Each side of an auger's bevel gearbox is closed by a cover that also carries the wheel shaft's bearing and keeps slurry out. Two a machine, 80 a year.

Along the shaft, from the gearbox's middle:
- The case's face is at 52, with a 126 mm bore and four M6 threads on a 140 mm circle.
- On one side the bevel wheel turns close behind the cover. It is 113 mm across at 46, and its back is at 49.2.
- The bearing is 45 × 75 × 16 mm and starts at 50.
- Two shaft seals, 45 × 62 × 7 mm, start at 67 and 75.
- A labyrinth ring 65 mm across turns with the shaft from 88 outward. Its 90 mm flange starts at 96.
- Auger paddles pass from 55 outward, 82 mm off the axis.

At stall the bearing takes 4.7 kN across the shaft and 1.7 kN outward along it. Water pressure reaches 1 bar. Crews must be able to press fresh grease in between the seals and the labyrinth. They reach in through the mouth of the auger's hood, in front, which lies midway between two of the M6 threads. Keep it light.

Bearing seat and spigot must share one axis, or the gears run out of true. I turn both in one chucking, from aluminium bar.

The 126 mm spigot centres the cover and holds an O-ring. The 10 mm flange is 156 mm across, which takes the screw circle and leaves 4 mm under the paddles. The bearing sits in a 75 mm bore against a shoulder. The outward push of 1.7 kN goes through that shoulder to four M6 screws, 0.4 kN each. The sideways load presses on the seat with only 4.7 kN / (75 × 16) = 3.9 MPa, which aluminium bears easily.

Beyond the bearing a 90 mm boss holds the seals in a 62 mm bore. It then opens to 66 mm, which leaves 0.5 mm round the labyrinth ring, and ends 1 mm short of the ring's flange. An M6 port for a grease nipple enters just outside the seals, so grease drives sand out through the gap. Its spot face gives the nipple a flat seat on the round boss.

CAD program (CadQuery, mm):

```python
"""Gear cover."""

import cadquery as cq

CLEAR = {3: 3.4, 4: 4.5, 5: 5.5, 6: 6.6, 8: 9, 10: 11, 12: 13.5, 16: 17.5}  # ISO 273 medium
BEARINGS = {6002: (15, 32, 9), 6008: (40, 68, 15), 6009: (45, 75, 16), 6204: (20, 47, 14), 7205: (25, 52, 15), 21304: (20, 52, 15),
    32008: (40, 68, 19)}
SEAL_W = 7
SLIP = 0.04  # comes off a spigot or a pin
MAZE_L = 8
MAZE_END_GAP = 1
NIPPLE_D = 6
CASE_R = 78
CASE_Y = 52
CASE_BORE = 126
COVER_CIRCLE = 140
RING_GROOVE, RING_IN = (2.8, 1.5), 3.4  # for a cord of 2: width and depth, and how far it lies inside the joint
COVER_T = 10
QUILL_SEAT = 50
COVER_BOSS = 90
COVER_SEAL = 62
COVER_SEAL_YS = (67, 75)
COVER_MAZE = 66
COVER_MAZE_Y = 88
COVER_OUT = COVER_MAZE_Y + MAZE_L - MAZE_END_GAP
NIPPLE_SPOT, NIPPLE_SUNK = 10, 1
COVER_NIPPLE = (NIPPLE_SUNK - COVER_BOSS / 2, 0, COVER_MAZE_Y - 1.5)  # it looks out of the hood's mouth


spigot, seat, top = (CASE_BORE - SLIP) / 2, BEARINGS[6009][1] / 2, CASE_Y + COVER_T
floor, rim = QUILL_SEAT + BEARINGS[6009][2] + 0.1, CASE_Y - 6
boss, maze, bore, step = COVER_BOSS / 2, COVER_MAZE / 2, COVER_SEAL / 2, COVER_SEAL_YS[1] + SEAL_W + 0.5

# The half section (r, z), chamfers included
cover = (
    cq.Workplane("XZ")
    .polyline([
        (seat, QUILL_SEAT + 0.8), (seat + 0.8, QUILL_SEAT),
        (spigot - 4.5, QUILL_SEAT),
        (spigot - 4.5, rim + 0.5), (spigot - 4, rim),
        (spigot - 1, rim), (spigot, rim + 1),
        (spigot, CASE_Y),
        (CASE_R - 0.5, CASE_Y), (CASE_R, CASE_Y + 0.5),
        (CASE_R, top - 1), (CASE_R - 1, top),
        (boss, top),
        (boss, COVER_OUT - 0.5), (boss - 0.5, COVER_OUT),
        (maze + 0.5, COVER_OUT), (maze, COVER_OUT - 0.5),
        (maze, step),
        (bore + 0.5, step), (bore, step - 0.5),
        (bore, floor), (seat, floor),
    ])
    .close()
    .revolve(360, (0, 0, 0), (0, 1, 0))
)

nipple_spot = cq.Workplane("YZ", origin=COVER_NIPPLE).circle(NIPPLE_SPOT / 2).extrude(-2 * NIPPLE_SUNK)
nipple_hole = cq.Workplane("YZ", origin=COVER_NIPPLE).circle(NIPPLE_D / 2).extrude(boss - maze)  # M6
cover = cover.cut(nipple_spot).cut(nipple_hole)

# O-ring groove on the spigot
width, depth = RING_GROOVE
groove = (
    cq.Workplane("XY", origin=(0, 0, CASE_Y - RING_IN - width / 2))
    .circle(spigot + 1)
    .circle(spigot - depth)
    .extrude(width)
)
cover = cover.cut(groove)

# Screw holes
screws = (
    cq.Workplane("XY", origin=(0, 0, CASE_Y - 1))
    .polarArray(COVER_CIRCLE / 2, 45, 360, 4)
    .circle(CLEAR[6] / 2)
    .extrude(COVER_T + 2)
)
cover = cover.cut(screws)

result = cover
```
